This block joins the steering handle of a walk-behind machine to its vertical steering shaft. Measured from the shaft's axis and the block's underside, the 19.95 mm shaft reaches 92 mm up and has 6.2 mm cross holes at 28 and 78 mm. Two handle plates, with inner faces 40 mm apart, have holes for M6 at the same heights, on the axis and 34 mm behind it. A hardened 10 x 45 mm dowel, 40 mm behind the axis, must hang down into a slotted disc that lies 21 to 26 mm below the block and ends the steering's swing. The driver turns with up to 50 N m, also against that stop. The machine is carried up stairs in pieces, so weight counts. 100 a year.

A plain block fills the space between the plates, so I saw it from 40 mm aluminium bar, 70 mm long and 92 high. It weighs about 0.6 kg; steel would weigh 1.75.

The 20 mm bore is reamed for the shaft. Four 6.2 mm cross holes match the plates, and the two on the axis run through the shaft as well. Those two bolts carry the torque: 50 N m over two bolts and 20 mm is 1.25 kN at each shear plane, or 62 MPa in an M6 thread.

The dowel sits 20 mm deep in a reamed hole and stands out by 25 mm. It is set with retaining compound, because an m6 dowel can be 0.009 mm loose in an H7 hole, and this one hangs. At the stop it takes 50 / 0.04 = 1,250 N, about 23 mm below the block. The hole's edge then sees about 70 MPa, well within 6061-T6.

CAD program (build123d, mm):

```python
"""Handle hub. Drawn at its height in the machine: z = 0 is the floor, and the block's underside lies at z = 1136. The steering axis is x = y = 0, and y runs forward."""

from build123d import *

PIN_D = 20
COLUMN_TOP = 1110
STEER_STOP_R = 40
STEER_DOWEL = (10, 45)
HUB_W, HUB_Y, HUB_Z, HUB_BOLT_Y, HUB_BOLT_Z = 40, (-50, 20), (1136, 1228), (0, -34), (1164, 1214)
RIGHT = (1, 0, 0)
FORTH = (0, 1, 0)
FROM_FOOT = (Align.CENTER, Align.CENTER, Align.MIN)


def facing(at, way, x_way=None):
    """A place at a point, with the piece's z along a way."""
    return Location(Plane(at, x_dir=x_way or (FORTH if way[0] else RIGHT), z_dir=way))


def hub_bolts():
    return [(y, z) for y in HUB_BOLT_Y for z in HUB_BOLT_Z]


with BuildPart() as hub:
    with Locations((0, sum(HUB_Y) / 2, HUB_Z[0])):
        Box(HUB_W, HUB_Y[1] - HUB_Y[0], HUB_Z[1] - HUB_Z[0], align=FROM_FOOT)
    with Locations((0, 0, HUB_Z[1])):
        Hole(PIN_D / 2)
    with Locations((0, -STEER_STOP_R, HUB_Z[0])):
        Hole(STEER_DOWEL[0] / 2, COLUMN_TOP + STEER_DOWEL[1] + 2 - HUB_Z[0])
    with Locations(*[facing((0, y, z), RIGHT) for y, z in hub_bolts()]):
        Hole(6.2 / 2)

result = hub.part
```
